- One side of the short chute through which tumbling media and water leave a shaking screen box. Each chute has two, and one part must serve both sides.
- Distances are outward from the box's centre; heights are from the floor.
- The opening in the box wall is 190 mm long and 272 to 346 mm high. It cuts through a stepped wall of 3 mm sheet: a lower upright with its inner face at 265 mm, a shelf with its underside at 322 mm, and an upper upright from 242 to 245 mm.
- The chute's floor leaves the wall at 270 mm, underside 272 mm high, and falls at 40 degrees to a lip at 351 mm. It is 184 mm wide between the two sides.
- Media up to 15 mm, which may fill the opening; nothing may spill beside the 170 mm high tub.
- Both faces may be wet. Shaking: 2.7 g at 24 Hz.
- Once welded in, the chute is sprayed inside with 4 mm of polyurethane against wear and rust, which also wraps the free edges, 2 mm thick. The outside is painted.
- 120 a year.

A flat plate is enough to hold the stream in, so this is 3 mm S235, laser cut without a bend. Being flat, it fits either side of the chute. Two of them in the 190 mm opening leave exactly the floor's 184 mm.

The inner edge is stepped like the cut wall: up at 265 mm, in under the shelf to 242 mm, then up to the top of the opening. The side passage is thus closed through the wall's whole depth.

Above the opening, the plate runs another 50 mm up the outside of the upper upright. That gives it a long seam high up, where it steadies the overhanging chute against the shaking.

The lower edge follows the floor down to 204 mm, 34 mm above the tub, and ends level with the floor's lip. There the straight front edge is 74 mm high, as high as the opening, so a full stream stays between the sides. The top edge slopes down to it and ends in a 40 mm radius.

The part in build123d (millimetres):

```python
"""Outlet cheek."""

import math
from build123d import *

def sin(degrees):
    return math.sin(math.radians(degrees))


def cos(degrees):
    return math.cos(math.radians(degrees))


def tan(degrees):
    return math.tan(math.radians(degrees))


SHEET = 3
BOX_X = 268
INNER_X = BOX_X - SHEET
WAIST_X = 245
WAIST_LOW = 325
WAIST_INNER_X = WAIST_X - SHEET
PAN_Z, PAN_FALL = 272, 1.5  # underside at the media chute, toward which it falls so that water and rolling media run off
OUTLET_TOP = 346
SPOUT_KNEE_X, SPOUT_X, SPOUT_SLOPE = 270, 351, 40
SPOUT_PEAK_X, SPOUT_PEAK_Z, SPOUT_BACK_Z, SPOUT_NOSE_Z, SPOUT_RADIUS = 262, 403, 396, 292, 40
ALONG_Y = (0, 1, 0)


def outline(plane, corners):
    """A face on the plane through corners (u, v), or (u, v, radius) where they are rounded."""
    points = [Vector(c[0], c[1]) for c in corners]
    turns = []
    for k, (here, corner) in enumerate(zip(points, corners)):
        if len(corner) == 2:
            turns.append([here])
            continue
        back, on = ((points[j % len(points)] - here).normalized() for j in (k - 1, k + 1))
        half, radius = back.get_angle(on) / 2, corner[2]
        crown = here + (back + on).normalized() * (radius / sin(half) - radius)
        turns.append([here + back * (radius / tan(half)), crown, here + on * (radius / tan(half))])
    rim = []
    for turn, following in zip(turns, turns[1:] + turns[:1]):
        if len(turn) == 3:
            rim.append(Edge.make_three_point_arc(*turn))
        rim.append(Edge.make_line(turn[-1], following[0]))
    shape = Face(Wire(rim))
    return plane * (shape if shape.normal_at().Z > 0 else -shape)


def pan_z(x, depth=0):
    """Height of the pan, depth above its underside."""
    return PAN_Z + (x + SPOUT_KNEE_X) * tan(PAN_FALL) + depth / cos(PAN_FALL)


def spout_z(reach, depth=0):
    """Height of the media chute at x = -reach, depth above its underside."""
    return PAN_Z - (reach - SPOUT_KNEE_X) * tan(SPOUT_SLOPE) + depth / cos(SPOUT_SLOPE)


def spout_corners(inner_x, low, grow=0):
    """The side of the media chute, which reaches in to inner_x above the height low; grow moves its free edges outward."""
    tip = SPOUT_X + grow
    return [(-INNER_X, pan_z(-INNER_X)), (-INNER_X, low), (-inner_x, low), (-inner_x, OUTLET_TOP), (-WAIST_X, OUTLET_TOP), (-WAIST_X, SPOUT_BACK_Z + grow),
            (-SPOUT_PEAK_X - grow / 2, SPOUT_PEAK_Z + grow, 6), (-tip, SPOUT_NOSE_Z + grow / 2, SPOUT_RADIUS), (-tip, spout_z(tip)), (-SPOUT_KNEE_X, PAN_Z)]


with BuildPart() as cheek:
    extrude(outline(Plane.XZ, spout_corners(WAIST_INNER_X, WAIST_LOW - SHEET)), SHEET, ALONG_Y)

result = cheek.part
```
